The servo's output turns ±90° and passes 0.275 N·m to a horn, which pulls sideways with 27.5 N. Heights are from the underside of its wheel.

- Driver: 11 teeth, module 0.5, 20°, tip 7.0 mm, 8.8 mm away, up to 4.05. Ratio 23:11. Above it, on its axis, a 10.8 mm wheel from 4.05 to 6.8.
- Bearings: 4 × 7 × 2 at 0 to 2, on a fixed post; 6 × 10 × 2.5 at 7.0 to 9.5.
- Sensor coupling: 3.8 mm across from 2.2 to 6.4, then a flat head 1.6 × 3.1 up to 7.6, to be gripped over its last 1.0 mm.
- Stop ribs from radius 5.2 outward, 4.05 up, near faces 1.0 mm beyond ±100°; 0° points away from the driver.
- Horn: 25-tooth spline, 5.8 mm, from 10.3 to 13.6; 2.3 mm tapping screw.
- Side walls 6.5 mm from the axis.

Low cost; 50,000 a year.

Wheel, stop, shaft and spline are one moulding in glass-filled nylon, so no joint lies in the torque path. The 23-tooth wheel is 12.45 mm across, close to what the side walls allow.

The small bearing is pressed into the wheel's underside, with six crush ribs. Above it the bore holds the coupling, and a tight flat pocket grips its head. The shaft is 6.4 mm across where it passes the neighbouring wheel, with about 0.15 mm of air at the tightest place. It then steps to a 5.99 mm journal that slips into the upper bearing with 0.05 mm of end float.

A lug 2.0 mm wide, reaching to a 6.2 mm radius, meets the stop ribs at ±100°.

The spline's core is 5.3 mm with a 1.9 mm screw pilot, 5 mm deep. At 0.275 N·m it bears about 10 MPa in torsion.

The model, in FreeCAD:

```python
"""Output gear. Wheel, stop lug, journal and spline in one; the drive coupling and the lower bearing enter from below."""

import math
import FreeCAD as App
import Part
from FreeCAD import Vector

DRAFT = 0.6
ROOT_R = 0.3  # inside corners of the mouldings
BOSS_Z = 29.0


class LAST:  # the pinion's shift; tip diameters; the wheel's faces
    module, pinion, wheel, centres, shift = 0.5, 11, 23, 8.8, 0.6
    pinion_d, wheel_d, backlash, z0, z1 = 7.0, 12.45, 0.025, 18.7, 22.55


PRESSURE_ANGLE, ROOT_CLEARANCE = 20, 0.2  # the clearance in modules
OUTPUT_FLOAT = 0.05
PIN_PLAY = 0.02
SPLINE_D, SPLINE_ROOT_D, SPLINE_TEETH, SPLINE_Z, HORN_PILOT_D = 5.8, 5.3, 25, 32.3, 1.9
HORN_PILOT_DEPTH, SHOULDER_D, LUG_W, LUG_R, LUG_Z = 5.0, 6.4, 2.0, 6.2, 25.4


class UPPER:  # MR106, open
    bore, outside, width, z = 6, 10, 2.5, 25.7


class LOWER:  # MR74, open
    bore, outside, width, z = 4, 7, 2, LAST.z0


SEAT_PRESS, SEAT_PLAY, SEAT_RELIEF, LEAD_IN = 0.02, 0.01, 0.15, 0.3  # outer rings are pressed in, inner rings slip on
CRUSH, CRUSH_R, CRUSH_RIBS = 0.1, 0.3, 6  # ribs that still grip where a seat comes out loose
COUPLING_W, COUPLING_T, COUPLING_Z, COUPLING_L, COUPLING_HEAD, COUPLING_PRESS, COUPLING_ROOM_D = 3.1, 1.6, 20.9, 5.4, 1.0, 0.04, 4.1


def turned(outline):
    """A solid of revolution about z from (radius, z) corners."""
    points = [Vector(r, 0, z) for r, z in outline]
    profile = Part.Face(Part.makePolygon(points + points[:1]))
    return profile.revolve(Vector(0, 0, 0), Vector(0, 0, 1), 360)


def bore(d, mouth, floor, lead=LEAD_IN):
    """The room of a hole from its mouth to its floor, with a lead-in."""
    way = math.copysign(lead, floor - mouth)
    return turned([(0, mouth), (d / 2 + lead, mouth), (d / 2, mouth + way), (d / 2, floor), (0, floor)])


def post(d, foot, tip, draft=1):
    """A round boss, d across at its tip."""
    flare = abs(tip - foot) * math.tan(math.radians(draft))
    return turned([(0, foot), (d / 2 + flare, foot), (d / 2, tip), (0, tip)])


def rings(part, z, within):
    """The round edges at height z whose diameter is under this one."""
    return [edge for edge in part.Edges if isinstance(edge.Curve, Part.Circle) and edge.isClosed()
            and abs(edge.Curve.Center.z - z) < 1e-3 and 2 * edge.Curve.Radius < within]


def rectangle(x, y, z):
    """A centred rectangular wire at height z."""
    corners = [Vector(-x / 2, -y / 2, z), Vector(x / 2, -y / 2, z), Vector(x / 2, y / 2, z), Vector(-x / 2, y / 2, z)]
    return Part.makePolygon(corners + corners[:1])


def polar(r, angle, z=0):
    return Vector(r * math.cos(angle), r * math.sin(angle), z)


def involute(angle):
    return math.tan(angle) - angle


def teeth(mesh, count, shift, tip_d, mate_d, first):
    """An involute gear outline whose roots are single arcs, tangent to both flanks; its first tooth points at this angle."""
    alpha, pitch, tip = math.radians(PRESSURE_ANGLE), 2 * math.pi / count, tip_d / 2
    base, mate_base = (mesh.module * z / 2 * math.cos(alpha) for z in (count, mesh.pinion + mesh.wheel - count))

    def lean(radius):
        return math.acos(min(base / radius, 1))

    def half(radius):
        thick = math.pi / 2 + 2 * shift * math.tan(alpha) - mesh.backlash / mesh.module / 2
        return thick / count + involute(alpha) - involute(lean(radius))

    def root(radius):
        gap = pitch / 2 - half(radius)
        return radius * (math.cos(gap) - math.sin(gap) * (1 - math.sin(gap + lean(radius))) / math.cos(gap + lean(radius)))

    # The flank ends at the mate's deepest contact with the centres at their closest, or lower if the mate's tip needs the room
    action = math.sqrt((mesh.centres - PIN_PLAY) ** 2 - (base + mate_base) ** 2)
    foot = math.hypot(base, max(action - math.sqrt(mate_d**2 / 4 - mate_base**2), 0))
    while root(foot) > mesh.centres - mate_d / 2 - ROOT_CLEARANCE * mesh.module:
        foot -= mesh.module / 100
    flank = [foot + (tip - foot) * k / 7 for k in range(8)]

    def side_edge(middle, side):
        start, end = (polar(1, middle + side * (half(q) - lean(q))) for q in (foot, tip))
        curve = Part.BSplineCurve()
        curve.interpolate(Points=[polar(q, middle + side * half(q)) for q in flank], InitialTangent=start, FinalTangent=end)
        return curve.toShape()

    edges = []
    for k in range(count):
        middle = math.radians(first) + k * pitch
        edges += [
            side_edge(middle, -1),
            Part.LineSegment(polar(tip, middle - half(tip)), polar(tip, middle + half(tip))).toShape(),
            side_edge(middle, 1),
            Part.Arc(polar(foot, middle + half(foot)), polar(root(foot), middle + pitch / 2),
                     polar(foot, middle + pitch - half(foot))).toShape(),
        ]
    return Part.Face(Part.Wire(edges))


def wheel_teeth(mesh, toward):
    """A gap points toward the mate. The wheel takes the shift that the centres leave."""
    alpha, count = math.radians(PRESSURE_ANGLE), mesh.pinion + mesh.wheel
    working = math.acos(mesh.module * count / 2 * math.cos(alpha) / mesh.centres)
    shift = (involute(working) - involute(alpha)) * count / (2 * math.tan(alpha)) - mesh.shift
    return teeth(mesh, mesh.wheel, shift, mesh.wheel_d, mesh.pinion_d, toward + 180 / mesh.wheel)


def crush_rib(foot, tip):
    """A round rib along the pull, tapered where the mating part meets it."""
    lead = tip - math.copysign(LEAD_IN, tip - foot)
    return turned([(0, foot), (CRUSH_R, foot), (CRUSH_R, lead), (CRUSH_R - CRUSH, tip), (0, tip)])


face, shoulder, neck, top = (z - LAST.z0 for z in (LAST.z1, UPPER.z - OUTPUT_FLOAT, BOSS_Z, SPLINE_Z))
journal_r, relief_z, pocket_z = (UPPER.bore - SEAT_PLAY) / 2, LOWER.width + 2 * SEAT_RELIEF, COUPLING_Z + COUPLING_L - COUPLING_HEAD - LAST.z0
step = 2 * math.pi / SPLINE_TEETH

points = [polar(d / 2, (k + part) * step, neck) for k in range(SPLINE_TEETH)
          for d, part in ((SPLINE_D, -0.14), (SPLINE_D, 0.14), (SPLINE_ROOT_D, 0.42), (SPLINE_ROOT_D, 0.58))]
gear = Part.Face(Part.makePolygon(points + points[:1])).extrude(Vector(0, 0, top - neck))
gear = gear.common(turned([(0, neck), (SPLINE_D / 2 + 0.05, neck), (SPLINE_D / 2 + 0.01, top - LEAD_IN), (SPLINE_D / 2 - 0.2, top), (0, top)]))
shaft = turned([(0, face), (SHOULDER_D / 2 + 0.03, face), (SHOULDER_D / 2, shoulder), (journal_r, shoulder),
                (journal_r, shoulder + UPPER.width), (SPLINE_D / 2 + 0.02, neck), (0, neck)])
gear = gear.fuse(shaft).removeSplitter()
gear = gear.fuse(wheel_teeth(LAST, 180).extrude(Vector(0, 0, face))).removeSplitter()
gear = gear.makeFillet(ROOT_R, rings(gear, face, SHOULDER_D + 1))

lug_x = math.sqrt(LUG_R**2 - LUG_W**2 / 4)
lug = Part.Wire([
    Part.makePolygon([Vector(0, LUG_W / 2, face), Vector(0, -LUG_W / 2, face)]).Edges[0],
    Part.LineSegment(Vector(0, -LUG_W / 2, face), Vector(lug_x, -LUG_W / 2, face)).toShape(),
    Part.Arc(Vector(lug_x, -LUG_W / 2, face), Vector(LUG_R, 0, face), Vector(lug_x, LUG_W / 2, face)).toShape(),
    Part.LineSegment(Vector(lug_x, LUG_W / 2, face), Vector(0, LUG_W / 2, face)).toShape(),
])
gear = gear.fuse(Part.Face(lug).extrude(Vector(0, 0, LUG_Z - LAST.z1))).removeSplitter()

gear = gear.cut(bore(LOWER.outside - SEAT_PRESS, 0, LOWER.width))
gear = gear.cut(post(LOWER.outside - 1.0, LOWER.width, relief_z))  # the shoulder bears on the outer ring only
rib = crush_rib(LOWER.width, LEAD_IN).translated(Vector((LOWER.outside - CRUSH) / 2 + CRUSH_R, 0, 0))
ribs = [rib.rotated(Vector(0, 0, 0), Vector(0, 0, 1), 360 * k / CRUSH_RIBS) for k in range(CRUSH_RIBS)]
gear = gear.multiFuse(ribs).removeSplitter()

# Room for the coupling's socket, and the pocket for its head
gear = gear.cut(post(COUPLING_ROOM_D, relief_z, pocket_z))
pocket_t, pocket_w = COUPLING_T - COUPLING_PRESS, COUPLING_W - COUPLING_PRESS
gear = gear.cut(Part.makeBox(pocket_t, pocket_w, COUPLING_HEAD, Vector(-pocket_t / 2, -pocket_w / 2, pocket_z)))
inset = 2 * 0.2 * math.tan(math.radians(40))
gear = gear.cut(Part.makeLoft([
    rectangle(COUPLING_T + 0.2, COUPLING_W + 0.2, pocket_z),
    rectangle(COUPLING_T + 0.2 - inset, COUPLING_W + 0.2 - inset, pocket_z + 0.2),
], True, True))
gear = gear.cut(post(HORN_PILOT_D - 0.1, top, top - HORN_PILOT_DEPTH, DRAFT))

result = gear.removeSplitter()
Part.show(result)
```
